The release handle of a prosthetic knee slides on this stud, which the fitter screws into the wall of the thigh socket with an ordinary screwdriver. A steel nut in the wall, flush with its surface, offers an M4 thread; the first 1.05 mm is opened to 4.1 mm, and the nut is 3.3 mm deep. On the surface lies the handle's nylon floor, 2 mm thick, with a slot 5.3 mm wide up to 0.9 mm and countersunk at 90° above that. The handle must slide freely however hard the stud is tightened, yet never lift off. A brass pin in the handle crosses over the stud, its underside 2.55 mm above the surface. Side load is 15 N. Skin and sweat are close by. 1,500 a year.

Free sliding under any tightening means the stud must seat on the nut and not on the handle. So it has a shoulder, 5 mm across and 1 mm high, that lands on steel round the 4.1 mm mouth. The nylon keeps about 0.25 mm of lift.

Above the shoulder the head widens at 45° to 7 mm, matching the slot's countersink and too wide to pass its 5.3 mm. A 0.3 mm rim finishes it at 2.3 mm, which leaves 0.25 mm under the brass pin.

An ordinary screwdriver must turn it, so the head gets a plain slot, 1 mm wide and 1.2 mm deep. The M4 thread is 3.3 mm long and ends flush with the back of the nut. A 6 mm thread would use every turn the nut has, but its end would stand 2.7 mm beyond the nut, toward the wearer's limb: in a socket wall thinner than 6 mm it could press on the skin, or meet the wall's inner layer before the shoulder seats. Less the nut's 1.05 mm mouth and the 0.45 mm point, 1.8 mm of full thread holds, about two and a half turns, which is ample for 15 N. With only 15 N to carry I choose for corrosion and easy cutting: 303 stainless, turned from bar, the slot milled.

CAD program (OpenSCAD, mm):

```openscad
// Stud. The countersunk shoulder screw on which the handle slides; its M4 end goes into the star nut in the socket's wall.

$fn = 96;

stud_thread = 4;
stud_thread_l = 3.3;  // the thread ends flush with the nut's back, clear of the limb
stud_chamfer = 0.45;
stud_d = 5;
stud_shoulder_l = 1;
stud_head_d = 7;
stud_rim_l = 0.3;
stud_slot_w = 1;
stud_slot_l = 1.2;
FAR = 40;  // beyond any face of a piece
eps = 0.01;
stud_top = stud_shoulder_l + (stud_head_d - stud_d) / 2 + stud_rim_l;
stud_side = [
    [stud_thread / 2 - stud_chamfer, -stud_thread_l],
    [stud_thread / 2, stud_chamfer - stud_thread_l],
    [stud_thread / 2, 0],
    [stud_d / 2, 0],
    [stud_d / 2, stud_shoulder_l],
    [stud_head_d / 2, stud_top - stud_rim_l],
    [stud_head_d / 2, stud_top]
];

module stud() {
    difference() {
        rotate_extrude()
            polygon(concat([[0, -stud_thread_l]], stud_side, [[0, stud_top]]));
        translate([-FAR / 2, -stud_slot_w / 2, stud_top - stud_slot_l])
            cube([FAR, stud_slot_w, stud_slot_l + eps]);
    }
}

stud();
```
